Please design the battery carrier that hangs under a 100 g quadcopter. Datum: craft centre, ground at z = 0, nose toward -y.

The cell is 30 x 50 x 6.5 mm, 49.2 to 50.8 long, 17 g. It slides in from behind and must come out by hand. A foam pad in front of it takes up 2 mm.

Above is the frame's flat underside at z = 20.6. Four frame bosses, 3.5 mm across, end at z = 21.0 at x ±22.7, y ±26.8; each takes a 1.6 x 5 tapping screw from below. Under the arms stay below z = 19.6, but within 3 mm of each boss's axis there is room up to 22.5. A 1.5 mm hex key must reach screws at x ±6.8, y 30 from below.

A 10 g camera hangs in front on two 1.6 mm tapping screws 12 mm apart. Keep 10 mm off the ground; expect gravel and hard landings. The cell needs air. 100,000 a year.

The cell has to be held firmly and released by a finger, so the floor itself becomes the spring. I mould the tray in unfilled nylon, which bends further than a glass-filled grade.

A tongue 18 mm long and 1.6 mm thick ends in a 3 mm barb behind the cell. A parallel tongue would be strained by 1.5 x 1.6 x 3 / 18² = 2.2 %. Tapering it from 22 to 12 mm wide spreads the bending and lowers that.

The bay is 31 mm wide, with 52 mm from front wall to barb, which leaves 2 mm for the pad. The side walls drop at the tail so that fingers can pinch the cell.

Four ears carry cups that centre on the frame's bosses. The floor's underside is at z = 11.9, and its front edge slopes up 1 mm to ride over obstacles. Six slits, 1.6 mm wide, let air in and keep gravel out. Two 2.5 mm holes pass the key.

The model, in build123d:

```python
"""Lower frame."""

from build123d import *

GROUND_CLEARANCE = 11.9
WALL = 1.0
LEAD_IN = 0.3
CORNERS = {"front left": (-45, 1, -56), "front right": (-135, -1, -118), "rear right": (135, 1, -33), "rear left": (45, -1, 28)}
SCREW_D = 1.6
SCREW_L = 5.0
PILOT_D, CLEAR_D, SCREW_BOSS_D, HEAD_ROOM_D = 1.3, 1.8, 3.5, 3.6
NEST_H, NEST_PLAY = 0.8, 0.1  # a funnel round each screw hole takes the end of the other piece's boss
TUB_BOTTOM = 20.6
TRAY_SCREW, TRAY_SEAT = (35.0, -2.9), 21.0
CANOPY_REAR_SCREWS = [(-6.8, 30.0), (6.8, 30.0)]
TOWER_D = 5.8
CELL_W = 30.0
CELL_L = 50.0
CELL_FRONT = -16.0
TRAY_FLOOR = 1.6  # at the skids and the tongue; between them it is one wall thick and stands off the ground
CELL_Z, CELL_REAR = GROUND_CLEARANCE + TRAY_FLOOR, CELL_FRONT + CELL_L
FOAM_ROOM = 2.0
BAY_W, BAY_FRONT, TRAY_REAR = CELL_W + 1.0, CELL_FRONT - FOAM_ROOM, CELL_REAR + 0.5
TRAY_RAMP = (3.5, 1.0)  # the floor's front edge rises like a sledge's
THUMB_NOTCH = [(28.0, 19.6), (31.0, CELL_Z + 2.0)]  # y, z: the side walls drop, so that the cell's tail can be pinched
EAR_Z, EAR_T, EAR_END, EAR_SIDES = 18.3, 1.25, 38.3, (-7.0, 2.0)
EAR_SEAT = TRAY_SEAT - 1.1
TRAY_PANEL = [(2.0, -13.0), (14.5, -13.0), (14.5, 6.0), (2.0, 6.0)]
VENTS, VENT_W, VENT_L, VENT_Y = (5.0, 8.3, 11.6), 1.6, 15.0, -3.5  # too narrow for gravel
MOUNTS, MOUNT_Z = [(x, BAY_FRONT - 2.3) for x in (-6.0, 6.0)], 14.5
LATCH_L, LATCH_ROOT_W, LATCH_W, LATCH_SLOT = 18.0, 22.0, 12.0, 1.6
LATCH_BARB, LATCH_LAND, LATCH_RAMP = 3.0, 1.0, 5.2
KEY_HOLE_D = 2.5  # the key reaches the canopy's rear screws through the floor
UP = (Align.CENTER, Align.CENTER, Align.MIN)


def about_y(half):
    return [*half, *((-x, y) for x, y in reversed(half) if x)]


def outline(points, plane=Plane.XY, radius=0.0, grow=0.0):
    """A polygon on a plane, grown all round and with rounded corners."""
    turn = sum(a[0] * b[1] - a[1] * b[0] for a, b in zip(points, [*points[1:], points[0]]))
    with BuildSketch(plane) as sketch:
        Polygon(*(points if turn > 0 else points[::-1]), align=None)
        if grow:
            offset(amount=grow, kind=Kind.INTERSECTION)
        if radius:
            fillet(sketch.vertices(), radius)
    return sketch.sketch


def level(z):
    return Plane.XY.offset(z)


def pilot_hole(depth):
    """A tapping screw's pilot with its lead-in, rising from the origin."""
    with BuildPart() as hole:
        Cylinder(PILOT_D / 2, depth, align=UP)
        Cone(SCREW_D / 2 + 0.05, PILOT_D / 2, LEAD_IN, align=UP)
    return hole.part


def nest():
    """The funnel that centres a screw boss, rising from the face on which it stands."""
    with BuildPart() as funnel:
        Cone(SCREW_BOSS_D / 2 + NEST_PLAY, SCREW_BOSS_D / 2 + NEST_PLAY + LEAD_IN, NEST_H + 0.1, align=UP)
    return funnel.part


def on_arms(shape):
    """A shape of the front left arm, on all four."""
    hands = {1: shape, -1: shape.mirror(Plane.XZ)}
    return [hands[hand].rotate(Axis.Z, bearing) for bearing, hand, _ in CORNERS.values()]


def tray_outline(z, grow=0.0, rear=TRAY_REAR):
    x, y = BAY_W / 2 + grow, BAY_FRONT - grow
    with BuildSketch(level(z)) as sketch:
        Polygon((-x, y), (x, y), (x, rear), (-x, rear), align=None)
        fillet(sketch.vertices().group_by(Axis.Y)[0], 2.5 + grow)
    return sketch.sketch


def thumb_notch():
    (y0, z0), (y1, z1) = THUMB_NOTCH
    with BuildPart() as part:
        extrude(outline([(y0, z0), (y1, z1), (TRAY_REAR + 1, z1), (TRAY_REAR + 1, z0)], Plane.YZ), BAY_W / 2 + 2 * WALL, both=True)
    return part.part


def barb(inset=0.0):
    """The latch's ramped barb; with an inset, the pocket that cores it from below."""
    y0, y1, y2 = CELL_REAR + inset, CELL_REAR + LATCH_LAND + 0.3 * inset, CELL_REAR + LATCH_LAND + LATCH_RAMP - 1.2 * inset
    top, half, lean = CELL_Z + LATCH_BARB - 1.1 * inset, LATCH_W / 2 - inset, 0.05 * bool(inset)
    side = [(y0, GROUND_CLEARANCE), (y2, GROUND_CLEARANCE), (y2 - lean, CELL_Z - 0.1 - 0.5 * inset), (max(y1, y0 + 0.8), top), (y0 + lean, top)]
    with BuildPart() as part:
        extrude(outline(side, Plane.YZ), half, both=True)
        extrude(outline(about_y([(half, GROUND_CLEARANCE), (half, CELL_Z), (half - 0.06, top)]), Plane.XZ), -50, mode=Mode.INTERSECT)
    return part.part


with BuildPart() as ear:
    t0, t1 = EAR_SIDES
    extrude(outline([(14, t0 + 1), (EAR_END, t0), (EAR_END, t1), (17, t1 + 0.5)], level(EAR_Z), 2.0), EAR_T)
    with Locations((*TRAY_SCREW, EAR_Z)):
        Cone(TOWER_D / 2, TOWER_D / 2 - 0.1, TRAY_SEAT + NEST_H - EAR_Z, align=UP)
        Cylinder(HEAD_ROOM_D / 2, EAR_SEAT - EAR_Z, align=UP, mode=Mode.SUBTRACT)
        Cylinder(CLEAR_D / 2, 4, align=UP, mode=Mode.SUBTRACT)
    with Locations((*TRAY_SCREW, TRAY_SEAT)):
        add(nest(), mode=Mode.SUBTRACT)
with BuildPart() as tray:
    loft([tray_outline(GROUND_CLEARANCE, WALL - 0.5), tray_outline(GROUND_CLEARANCE + 0.6, WALL), tray_outline(TUB_BOTTOM, WALL + 0.1)], ruled=True)
    nose, (run, rise) = BAY_FRONT - WALL - 0.1, TRAY_RAMP
    extrude(outline([(nose, GROUND_CLEARANCE), (nose + run, GROUND_CLEARANCE), (nose, GROUND_CLEARANCE + rise)], Plane.YZ), BAY_W, both=True, mode=Mode.SUBTRACT)
    add(on_arms(ear.part))
    with Locations([(x, y, MOUNT_Z) for x, y in MOUNTS]):
        Cone(SCREW_BOSS_D / 2, SCREW_BOSS_D / 2 + 0.06, EAR_Z + EAR_T - MOUNT_Z, align=UP)
        add(pilot_hole(SCREW_L + 1), mode=Mode.SUBTRACT)
    loft([tray_outline(CELL_Z, 0, TRAY_REAR + 4), tray_outline(TUB_BOTTOM + 0.1, 0.1, TRAY_REAR + 4)], mode=Mode.SUBTRACT)
    with Locations((0, TRAY_REAR, EAR_Z + EAR_T)):
        Box(BAY_W + 3, 28, 2, align=UP, mode=Mode.SUBTRACT)  # the walls pass under the rear arms
    add(thumb_notch(), mode=Mode.SUBTRACT)
    # two panels lie back between the skids
    for side in (1, -1):
        extrude(outline([(side * x, y) for x, y in TRAY_PANEL], level(GROUND_CLEARANCE), 1.2), TRAY_FLOOR - WALL, mode=Mode.SUBTRACT)
    # cooling slits, the tongue's two slots, and the holes for the key
    root = CELL_REAR - LATCH_L
    with BuildSketch(level(GROUND_CLEARANCE)):
        with Locations([(side * x, VENT_Y) for x in VENTS for side in (1, -1)]):
            SlotOverall(VENT_L, VENT_W, rotation=90)
        for side in (1, -1):
            start, end = Vector(side * (LATCH_ROOT_W + LATCH_SLOT) / 2, root + LATCH_SLOT / 2), Vector(side * (LATCH_W + LATCH_SLOT) / 2, TRAY_REAR + 0.5)
            SlotCenterPoint((start + end) / 2, end, LATCH_SLOT)
        with Locations(CANOPY_REAR_SCREWS):
            Circle(KEY_HOLE_D / 2)
    extrude(amount=TRAY_FLOOR, mode=Mode.SUBTRACT)
    add(barb())
    add(barb(WALL + 0.2), mode=Mode.SUBTRACT)

result = tray.part
```
